Each pole of a stepper motor needs at least 85 ampere-turns from 2.8 A, with four such windings in series staying under 1 ohm. The insulated pole is 9 mm wide and 34 mm long over its ends, with 0.8 mm edge radii, and offers room from 19.3 to 24.2 mm from the motor's axis; a 1.2 mm needle lays the wire through the slot and must still pass beside the last turn. Measured from the stack's rear face, whose insulation is 1 mm thick, a board lies at 5.5 mm, and the two ends finish on 1 mm pins, 5.6 mm either side of the pole's centre line and 18.7 mm from the axis along that line, held in 2.3 mm towers and free above 3.5 mm. The motor has eight poles, which makes 400,000 windings a year.

Enamelled copper of 0.6 mm is wound straight onto the pole.

- 34 turns give 34 × 2.8 = 95 ampere-turns.
- A mean turn is about 96 mm, so a coil takes 3.3 m and 0.2 ohm, and four make 0.8 ohm. The current density is 9.9 A/mm², high, so the heat must leave through the iron.
- The turns lie in five layers of six and one of four. The short last layer stays away from the narrow inner end of the slot, where the needle passes.
- In the slots each layer nests in the one below at 0.62 mm pitch. Over the pole's ends they stack at 0.64 mm and reach 4.8 mm above the iron, 0.7 mm under the board.
- The wire moves on one row each turn.
- Each end wraps twice round its pin, above 3.5 mm and just below the board, ready for soldering.

The part in CadQuery (millimetres):

```python
"""Coil. Each bend is a quarter helix that carries the wire toward its next row.
The origin is on the motor's axis at the middle of the stack, with z toward the rear: the stack's rear face is at z = 16."""

import math
import cadquery as cq

SHEET = 0.5
STATOR_SHEETS = 64
STACK = STATOR_SHEETS * SHEET
YOKE_APOTHEM = 25.2
POLE_WIDTH = 7.0
LINER = 1.0
END_PLATE = 1.0
SADDLE_R = 0.8
START_PIN = (5.6, 18.7)
FINISH_PIN = (-START_PIN[0], START_PIN[1])
PIN_D = 1.0
TOWER_D = 2.3
TOWER_HEIGHT = 3.5
WIRE, WIRE_PITCH = 0.6, 0.64  # bare, and over the enamel
LAYER_PITCH = 0.62  # in the slots each layer nests in the one before, which leaves the needle a lane of 1.5
TURNS, TURNS_A_LAYER = 34, 6
FIRST_TURN = YOKE_APOTHEM - LINER - (TURNS_A_LAYER + 0.35) * WIRE_PITCH  # from the motor's axis
WRAPS, LEAD_BEND_R = 2, 1.2  # of each end, round its pin


def turned(point, degrees):
    """A point (x, y) turned about the motor's axis."""
    c, s = math.cos(math.radians(degrees)), math.sin(math.radians(degrees))
    return (point[0] * c - point[1] * s, point[0] * s + point[1] * c)


def turn_corners():
    """The corners of the turns round the pole at +y, each with its bend radius.
    The wire moves on by one row a turn; at the end of a layer it climbs on the front end and runs back."""
    corners = []
    for k in range(4 * TURNS + 2):
        side, end = [(1, 1), (-1, 1), (-1, -1), (1, -1)][k % 4]
        wound = (k - 3) / 4
        row = wound if wound < 0 else TURNS_A_LAYER - abs(wound % (2 * TURNS_A_LAYER) - TURNS_A_LAYER)
        on_end, on_side = [WIRE / 2 + max(turns, 0) // TURNS_A_LAYER * pitch for turns, pitch in ((wound - 0.25, WIRE_PITCH), (wound, LAYER_PITCH))]
        corner = cq.Vector(side * (POLE_WIDTH / 2 + LINER + on_side), FIRST_TURN + row * WIRE_PITCH, end * (STACK / 2 + END_PLATE + on_end))
        corners.append((corner, SADDLE_R + on_end))
    return corners


def wrap(pin, first, way):
    """The bends that lay the wire round a pin: from the side of the pin at angle first, counter-clockwise, up or down."""
    radius, low = (PIN_D + WIRE) / 2, STACK / 2 + TOWER_HEIGHT + WIRE_PITCH / 2
    rise = cq.Vector(0, 0, way * WIRE_PITCH / 4)
    centre = cq.Vector(*pin, low if way > 0 else low + WRAPS * WIRE_PITCH)
    sides = [cq.Vector(*turned((1, 0), first + 90 * k), 0) for k in range(4 * WRAPS + 1)]
    return [(centre + side * radius + rise * k, ahead, -side, radius, rise) for k, (side, ahead) in enumerate(zip(sides, sides[1:]))]


def winding():
    """The wire from pin to pin as quarter bends with straights between: each bend's start, way in, way out, radius and rise."""
    across, down, inward = cq.Vector(-1, 0, 0), cq.Vector(0, 0, -1), cq.Vector(0, -1, 0)
    corners, last_wrap = turn_corners(), wrap(FINISH_PIN, 180, 1)
    bends = wrap(START_PIN, 90, -1)
    # From the start pin clear of its tower, then down onto the pole's end
    off_pin = bend_end(*bends[-1]) + across * (TOWER_D / 2)
    on_pole = cq.Vector(off_pin.x - LEAD_BEND_R, off_pin.y, corners[0][0].z + LEAD_BEND_R)
    to_first_row = cq.Vector(0, (corners[0][0].y + corners[1][0].y) / 2 - on_pole.y, 0)
    bends += [(off_pin, across, down, LEAD_BEND_R, cq.Vector()), (on_pole, down, across, LEAD_BEND_R, to_first_row)]
    for (before, _), (corner, radius), (after, _) in zip(corners, corners[1:], corners[2:]):
        way_in, way_out = [cq.Vector(run.x, 0, run.z).normalized() for run in (corner - before, after - corner)]
        start = cq.Vector(corner.x, bend_end(*bends[-1]).y, corner.z) - way_in * radius
        bends.append((start, way_in, way_out, radius, cq.Vector(0, (corner.y + after.y) / 2 - start.y, 0)))
    # From the top of the coil in to the finish pin
    top, on_pin = bend_end(*bends[-1]), last_wrap[0][0]
    bends.append((cq.Vector(on_pin.x + LEAD_BEND_R, top.y, top.z), across, inward, LEAD_BEND_R, cq.Vector(0, 0, on_pin.z - top.z)))
    return bends + last_wrap


def bend_end(start, way_in, way_out, radius, rise):
    return start + (way_in + way_out) * radius + rise


skin, rims, here = [], [], None
for start, way_in, way_out, radius, rise in winding():
    seam = (0, 1, 0) if abs(way_in.y) + abs(way_out.y) < 0.5 else (0, 0, 1)
    sections = []
    for angle in range(0, 91, 15):
        c, s = turned((1, 0), angle)
        centre = start + (way_in * s + way_out * (1 - c)) * radius + rise * (angle / 90)
        plane = cq.Plane(origin=centre, xDir=seam, normal=way_in * c + way_out * s)
        sections.append(cq.Workplane(plane).circle(WIRE / 2).val())
    if rims and here != start:
        skin.append(cq.Solid.extrudeLinear(sections[0], [], here - start).faces("not %PLANE"))
    skin.append(cq.Solid.makeLoft(sections).faces("not %PLANE"))
    rims += [sections[0], sections[-1]]
    here = bend_end(start, way_in, way_out, radius, rise)

ends = [cq.Face.makeFromWires(rim) for rim in (rims[0], rims[-1])]
coil = cq.Solid.makeSolid(cq.Shell.makeShell([ends[0], *skin, ends[1]]))

result = cq.Workplane(obj=coil)
```
